- Carries one end of a harrow's front disc gang and props the hitch linkage. Datum: the middle of the beam, on the frame's centreline.
- Ends: welded between two side rails whose inner faces are 210 mm either side of the datum. The beam runs 8° off square to them, right end forward.
- Top: a 40 mm wide spine, with an 8 mm lug on each side of it, is welded across the middle. Together they lift with 15.5 kN and push rearward with 6.8 kN at worst.
- Gang: a U-bolt of 11 mm rod, legs 64 mm apart between centres, straddles the beam 186 mm to the right and clamps a hanger to its flat underside.
- Top and bottom lie flush with the 50 mm high rails.
- Both ends are closed by welding, then the frame is powder coated and lives outdoors.
- Yearly need: 1,000.

The U-bolt leaves 64 − 11 = 53 mm between its legs and the rails set the height, so 50 × 50 mm square tube fits both. It also gives the hanger a flat to pull against.

Counted as hinged at its ends, the 420 mm span sees 15.5 × 420 / 4 / 7.9 cm³ = 206 MPa upward and 90 MPa rearward, 296 MPa together at a corner. That rules out S235. In S355 with a 3 mm wall it holds, without much to spare.

Both ends are sawn at the same 8°, so the piece is a parallelogram, 424 mm along its centreline, and the mitres set the gang's skew in the jig. The welds would seal the tube, so a 4 mm vent underneath, 40 mm from one end, lets hot air out during welding and curing.

The model, in FreeCAD:

```python
"""Front beam. The origin is the centre of its left end, 212 mm from the datum; x runs along the beam to the right, y forward, z up."""

from math import cos, radians, tan
import FreeCAD as App
import Part
from FreeCAD import Vector

TUBE, CORNER = 50, 5
WALL = 3
VENT_D = 4
VENT_X = 40
RAIL_Y = 235
SKEW = 8
INSIDE = RAIL_Y - TUBE / 2
COS = cos(radians(SKEW))
length = 2 * INSIDE / COS
w = TUBE
h = TUBE
wall = WALL
vent = VENT_X


def rounded_bar(width, height, radius):
    bar = Part.makeBox(
        length + 2 * w, width, height, Vector(-w, -width / 2, -height / 2)
    )
    edges = [e for e in bar.Edges if e.BoundBox.XLength > length]
    return bar.makeFillet(radius, edges)


bore = rounded_bar(w - 2 * wall, h - 2 * wall, CORNER - wall)
tube = rounded_bar(w, h, CORNER).cut(bore)

# Parallel mitres at both ends
skew = w * tan(radians(SKEW))
outline = Part.makePolygon([
    Vector(-skew, -w, -h),
    Vector(length - skew, -w, -h),
    Vector(length + skew, w, -h),
    Vector(skew, w, -h),
    Vector(-skew, -w, -h),
])
mitred = Part.Face(outline).extrude(Vector(0, 0, 2 * h))
tube = tube.common(mitred)

# Vent through the lower wall only
tube = tube.cut(
    Part.makeCylinder(VENT_D / 2, h, Vector(vent, 0, 0), Vector(0, 0, -1))
)

result = tube
Part.show(result)
```
